Two of these plates clamp a toy gear motor between them and form the front leg of a hinged crawling robot; 40,000 are needed a year, for indoor use. From the front axle (2 mm, turning) as datum, with X up the leg and Y forward, each meets the 5.4 mm motor shaft at X 32, a 4 mm locating pip (on one side of the motor only) at X 43.25, two M3 bolts at X 52.5, Y ±8.75, a 5 mm wide strap hook at X 61.5 to 64.5 that stands 1.3 mm out of the motor's side, and a hinge fastener with a 2 x 0.8 mm shank at X 90. A 2.5 mm thick face piece slides in from the front edge at 39 degrees to X, on a line through X 9.7, Y 3.5, and seats 4.5 mm along it; another leg swings 2.8 mm from the motor's side, and the axle pushes with up to 14 N.

The swinging leg leaves 2.8 mm, so I use 2.5 mm plywood, laser-cut because the outline is all holes and slots. The plate is 20.5 mm wide with round ends. At the bolts, where the motor takes over, 14 N x 52.5 mm bends it with under 5 MPa, which is little for plywood.

Both pivots get 2.5 mm holes and run in the wood. The shaft hole is 7 mm, so the shaft never rubs, and a 4.5 mm hole takes the pip. The bolt holes are 3.4 mm and would break through the straight edge, so an ear of 4 mm radius round each leaves 2.3 mm of wood.

A window 11.5 mm wide, from X 60.5 to 83, clears the strap's hook. The slot for the face is 2.4 mm wide at its floor, to grip the 2.5 mm piece, and opens to 3.1 mm toward the edge so that a child can find it.

CAD program (build123d, mm):

```python
"""Front plate."""

from build123d import *

PLY = 2.5
GRIP = 0.1  # slots are this much tighter than what they hold: twice what the sheet's thickness may stray
FLARE = 0.3  # room on each side of the face piece at the slot's mouth
LEAD_IN = 0.5
PIVOT_HOLE = 2.5
PLATE_W = 20.5
PLATE_END = 5.3  # beyond the outer pivots
FRONT_LEG = 90  # front axle to top hinge
MOTOR_AT = 32  # motor shaft above the front axle
SHAFT_HOLE = 7
PIP_HOLE = 4.5  # for the gear case's locating pip
BOLT_HOLE = 3.4  # for M3
EAR_R = 4
WINDOW_FROM, WINDOW_TO, WINDOW_W = 60.5, 83, 11.5
HOOK_NOTCH, HOOK_NOTCH_W = 1, 5.5
FACE_ANGLE = 39  # to the front plates
FACE_FOOT = (9.7, 3.5)  # middle of its lower edge, on the front plate
TONGUE_H, SHOULDER_H = 4.5, 9.5
BOLT_AT = 20.5
BOLT_PITCH = 17.5
MODULE = 0.5
Z_PINION = 15
Z_WHEEL = 30
GEAR_PITCH = MODULE * (Z_PINION + Z_WHEEL) / 2


def both_halves(half):
    """The outline that half, on the +Y side, makes with its mirror image."""
    return half + [(x, -y) for x, y in reversed(half) if y]


with BuildPart() as plate:
    with BuildSketch():
        with Locations((FRONT_LEG / 2, 0)):
            SlotOverall(FRONT_LEG + 2 * PLATE_END, PLATE_W)
        with Locations((MOTOR_AT + BOLT_AT, 0)), GridLocations(0, BOLT_PITCH, 1, 2):
            Circle(EAR_R)
            Circle(BOLT_HOLE / 2, mode=Mode.SUBTRACT)
        with Locations((0, 0), (FRONT_LEG, 0)):
            Circle(PIVOT_HOLE / 2, mode=Mode.SUBTRACT)
        with Locations((MOTOR_AT, 0)):
            Circle(SHAFT_HOLE / 2, mode=Mode.SUBTRACT)
        with Locations((MOTOR_AT + GEAR_PITCH, 0)):
            Circle(PIP_HOLE / 2, mode=Mode.SUBTRACT)
        # Window for the motor's strap and hook
        with Locations((WINDOW_FROM, 0)):
            Rectangle(WINDOW_TO - WINDOW_FROM, WINDOW_W, align=(Align.MIN, Align.CENTER), mode=Mode.SUBTRACT)
            Rectangle(2 * HOOK_NOTCH, HOOK_NOTCH_W, mode=Mode.SUBTRACT)
        # Slanted slot for the face, wider above the face's shoulder
        with Locations(Pos(*FACE_FOOT) * Rot(0, 0, FACE_ANGLE)):
            grip, mouth = (PLY - GRIP) / 2, PLY / 2 + FLARE
            slot = [(TONGUE_H, grip), (SHOULDER_H - 2 * LEAD_IN, grip), (SHOULDER_H, mouth), (PLATE_W, mouth)]
            Polygon(*reversed(both_halves(slot)), align=None, mode=Mode.SUBTRACT)
    extrude(amount=PLY / 2, both=True)

result = plate.part
```
